For a hand-operated gas valve we need the part that clamps the diaphragms and carries the threaded stem. A fraction of a turn opens or shuts the valve.

Measure heights from the bonnet's foot:
- The foot presses on a steel ring, 18.9 mm across with a flat top of 18.5 mm, inside a valve body with an M20 x 1 thread. The body's rim is at 4.8 mm. Tightening takes 21 N m with a hand tool, which gives about 7 kN.
- The stem enters from below. Its M10 x 1 thread reaches up to 9.8 mm.
- When shut, a shoulder on the stem, 8.6 mm across, is at 14.1 mm. It must stop after 0.4 mm of lift. The height of the bonnet's stop may be off by 0.02 mm either way; the stem and the parts under it have tolerances of their own.
- Above the shoulder the stem is 5.92 mm thick. The handle on it starts at 22.5 mm.
- The bonnet is outside the gas, in an indoor cabinet.

Production is 1,800 a year.

Everything in this part lies on one axis, so it is turned from 304 bar. Only the 22 mm hexagon for the spanner is milled.

The M20 x 1 foot carries the clamping force. Its face, from 10 to 18.5 mm across, has 190 mm², so the pressure on the ring is 7,000 / 190 = 37 MPa. The shoulder above the thread is at 5.5 mm and stays 0.7 mm clear of the body's rim. If it landed there, the diaphragms would lose their clamping force.

The M10 x 1 thread runs from the foot to 11.5 mm and takes the whole thread of the stem. One turn moves the stem 1 mm, so the valve opens in 0.4 turn. At 14.5 mm the bore steps down to 6 mm. This step catches the stem's shoulder and ends the opening, so its height above the foot must be held within 0.02 mm either way.

The 6 mm bore guides the stem over 6.5 mm with 0.08 mm of play.

The part in FreeCAD (millimetres):

```python
"""Hand bonnet."""

import FreeCAD as App
import Part
from FreeCAD import Vector

THREAD = 20
RELIEF = 18.5
AF = 22
BONNET_D = 24
FOOT_THREAD = 3.9
SHOULDER = 5.5
STEM_D = 6
HAND_HEX, HAND_NECK, HAND_THREAD, HAND_GRIP, HAND_STOP = 11, 21, 10, 11.5, 14.5  # M10 x 1


def outline(*points):
    """Half section of a turned piece, from (diameter, z)."""
    corners = [Vector(d / 2, 0, z) for d, z in points]
    return Part.Face(Part.makePolygon(corners + corners[:1]))


def bonnet_foot():
    """M20 x 1 with its chamfer and relief."""
    return [(RELIEF, 0), (THREAD, 0.75), (THREAD, FOOT_THREAD), (RELIEF, FOOT_THREAD), (RELIEF, SHOULDER)]


def hexagon(z0, z1):
    box = Part.makeBox(AF, AF, z1 - z0, Vector(AF / 2, -AF / 2, z0))
    return [box.rotated(Vector(0, 0, 0), Vector(0, 0, 1), 60 * i) for i in range(6)]


bonnet = outline((HAND_THREAD, 0), *bonnet_foot(), (BONNET_D, SHOULDER), (BONNET_D, HAND_HEX - 1), (AF - 1, HAND_HEX),
                 (17, HAND_HEX + 4), (11, HAND_HEX + 5.5), (11, HAND_NECK - 0.5), (10, HAND_NECK), (STEM_D, HAND_NECK),
                 (STEM_D, HAND_STOP), (HAND_THREAD - 1, HAND_STOP), (HAND_THREAD - 1, HAND_GRIP), (HAND_THREAD, HAND_GRIP))
bonnet = bonnet.revolve(Vector(0, 0, 0), Vector(0, 0, 1), 360)
bonnet = bonnet.cut(hexagon(SHOULDER, HAND_HEX))

result = bonnet
Part.show(result)
```
